Where two wrapped air lines enter the housing of a vacuum lifter, they pass a sheet-metal notch beside the lifting post. This part closes the gap, holds the lines and keeps them off the metal edge.

Datum: the post's axis, x right, y back, seen from above.
- Post: 31.75 mm square.
- Lines: 19.5 mm across at (8, -28) and 14 mm at (-11, -27), both upright.
- Notch in the roof above: x ±19, front edge y = -40, front corners rounded to 8 mm. Behind the post a cover plate closes it, from y = 16.9 back.
- To the right, an aluminium block starts at x = 29.
- The lines come from a handle that is fixed to the post, so guiding the lifter doesn't pull them. They are tugged when they catch on something or a hand takes hold of them.
- It must stay in place on the post when the roof is lifted off.
- Dust and some damp, indoors. Quantity: 150 a year.

Something soft has to grip three different shapes at once, so I make it of two flat pieces of 3 mm EPDM rubber, cut from sheet and glued together. A moulded grommet would need a tool that 150 a year can't repay.

All three openings are 1 mm undersize: 30.75 mm square for the post, 18.5 and 13 mm for the lines. The stretch holds the gland on the post and the lines in the gland, with no clip or screw.

The lower piece is 48 mm wide and starts at y = -45, so it reaches 5 mm under the notch's edge at both sides and in front. It still stops 5 mm short of the block, and at the back it ends 7 mm under the cover plate. Between the two line holes 3.3 mm of rubber remains, and about the same between the larger one and the post.

Alone, the lower piece wouldn't keep a tugged line off the metal. It lies under the roof, the smaller line stands 1 mm from the notch's side edge and the larger one 1.25 mm, and soft rubber gives more than that. So the second piece is a pad that fills the notch in front of the post: x ±18.5, y from -39.5 to -17, front corners 8 mm, with the same two line holes. It is glued on top with cyanoacrylate, which bonds EPDM. At the sides 1 mm of rubber remains outside the smaller hole and 1.25 mm outside the larger, so a tugged line presses on rubber and not on the edge. The roof is 1.5 mm thick, so the pad covers the whole edge and stands 1.5 mm above it. It is cut 0.5 mm smaller than the notch at the sides and in front, so that the roof lifts off over it.

CAD program (FreeCAD, mm):

```python
"""Line gland. Grips the post and the two wrapped lines under the hood's notch; its pad keeps them off the notch's edge."""

import FreeCAD as App
import Part
from FreeCAD import Vector

TUBE = 31.75
TUBE_CORNER = 3
GLAND_W, GLAND_FRONT, GLAND_REAR, GLAND_T, GLAND_GRIP = 48, -45, 24, 3, 1
LEVER_ENTRY, BUTTON_ENTRY = (8, -28), (-11, -27)  # where the wrapped lines pass the hood
LEVER_WRAP_D = 19.5
BUTTON_WRAP_D = 14
PAD_W, PAD_FRONT, PAD_REAR, PAD_CORNER = 37, -39.5, -17, 8  # fills the notch in front of the post


def upright_edges(shape):
    return [e for e in shape.Edges if e.BoundBox.ZLength > GLAND_T / 2]


gland = Part.makeBox(GLAND_W, GLAND_REAR - GLAND_FRONT, GLAND_T, Vector(-GLAND_W / 2, GLAND_FRONT, 0))
gland = gland.makeFillet(2, upright_edges(gland))
opening = TUBE - GLAND_GRIP
post = Part.makeBox(opening, opening, GLAND_T, Vector(-opening / 2, -opening / 2, 0))
post = post.makeFillet(TUBE_CORNER, upright_edges(post))
gland = gland.cut(post)

# of the same sheet, glued on
pad = Part.makeBox(PAD_W, PAD_REAR - PAD_FRONT, GLAND_T, Vector(-PAD_W / 2, PAD_FRONT, GLAND_T))
pad = pad.makeFillet(PAD_CORNER, [e for e in upright_edges(pad) if abs(e.CenterOfMass.y - PAD_FRONT) < 0.01])
gland = gland.fuse(pad).removeSplitter()

for (x, y), d in ((LEVER_ENTRY, LEVER_WRAP_D), (BUTTON_ENTRY, BUTTON_WRAP_D)):  # through both pieces
    gland = gland.cut(Part.makeCylinder((d - GLAND_GRIP) / 2, 2 * GLAND_T, Vector(x, y, 0)))

result = gland
Part.show(result)
```
